A robot's wrist bracket consists of a level base plate and two upright side plates, whose inner faces are 150 mm apart and whose front edges rise 78 mm above the base's top. Its open front needs a member that keeps the sides square when the swinging load pushes across them with 1 kN. An 80 mm square motor stands midway between the sides, its face 15 mm behind their front edges; the number needed is 150 a year, for use indoors.

A plate across the front, welded to the base and both sides, turns three loose plates into a stiff corner.

Only 15 mm lie between the front edges and the motor. I take 10 mm S355 and set it flush with those edges, which leaves 5 mm to the motor. It is 150 mm wide and 78 mm high, so it fills the opening and can be welded along three edges. Being flat, it needs only the laser.

Its top has a notch 40 mm deep, 84 mm wide at the bottom and 124 at the top, with 25 mm corner radii. Below it a web 38 mm high remains. A 20 mm hole beside the middle, which takes a blanking plug, leaves 18 mm of it. The uprights beside the notch are 33 mm wide at their foot. If one took the whole side load at its top, it would bend there at 1,000 × 40 / (10 × 33² / 6) = 22 MPa, so notch and hole cost little. The rounded corners lower the stress peaks.

The model, in build123d:

```python
"""Wrist front. y runs up, with y = 0 at 53 above the base's top; z = 0 is the outer face, and z runs in toward the motor."""

from functools import cache
from build123d import *

TUBE_W = 150
COVER_HOLE = 20
WRIST_BASE_Z = -78
WRIST_BASE_T = 25
WRIST_FRONT_T = 10
WRIST_FRONT_TOP = 25
WRIST_PLUG = (35, -35)  # a plugged hole in the front
UPRIGHT = (Align.CENTER, Align.CENTER, Align.MIN)


def rounded(*corners):
    """A polygon through (x, y) or (x, y, corner radius)."""
    with BuildSketch() as sketch:
        points = [c[:2] for c in corners]
        turn = sum(a[0] * b[1] - a[1] * b[0] for a, b in zip(points, points[1:] + points[:1]))
        Polygon(*(points if turn > 0 else points[::-1]), align=None)
        for x, y, r in (c for c in corners if len(c) == 3):
            fillet(sketch.vertices().sort_by_distance((x, y, 0))[0], r)
    return sketch.sketch


def rounds(points, d, z0, z1, mode=Mode.ADD, on=Plane.XY):
    """A cylinder at each point, from z0 to z1."""
    with Locations(*(on.location * Pos(x, y, min(z0, z1)) for x, y in points)):
        Cylinder(d / 2, abs(z1 - z0), align=UPRIGHT, mode=mode)


def holes(points, d, z0, z1, on=Plane.XY):
    rounds(points, d, z0, z1, Mode.SUBTRACT, on)


@cache
def make_wrist_front():
    half, low = TUBE_W / 2, WRIST_BASE_Z + WRIST_BASE_T
    with BuildPart() as part:
        extrude(rounded((-half, low), (half, low), (half, WRIST_FRONT_TOP), (62, WRIST_FRONT_TOP), (42, -15, 25), (-42, -15, 25), (-62, WRIST_FRONT_TOP), (-half, WRIST_FRONT_TOP)), WRIST_FRONT_T)
        holes([WRIST_PLUG], COVER_HOLE, 0, WRIST_FRONT_T)
    return part.part


result = make_wrist_front()
```
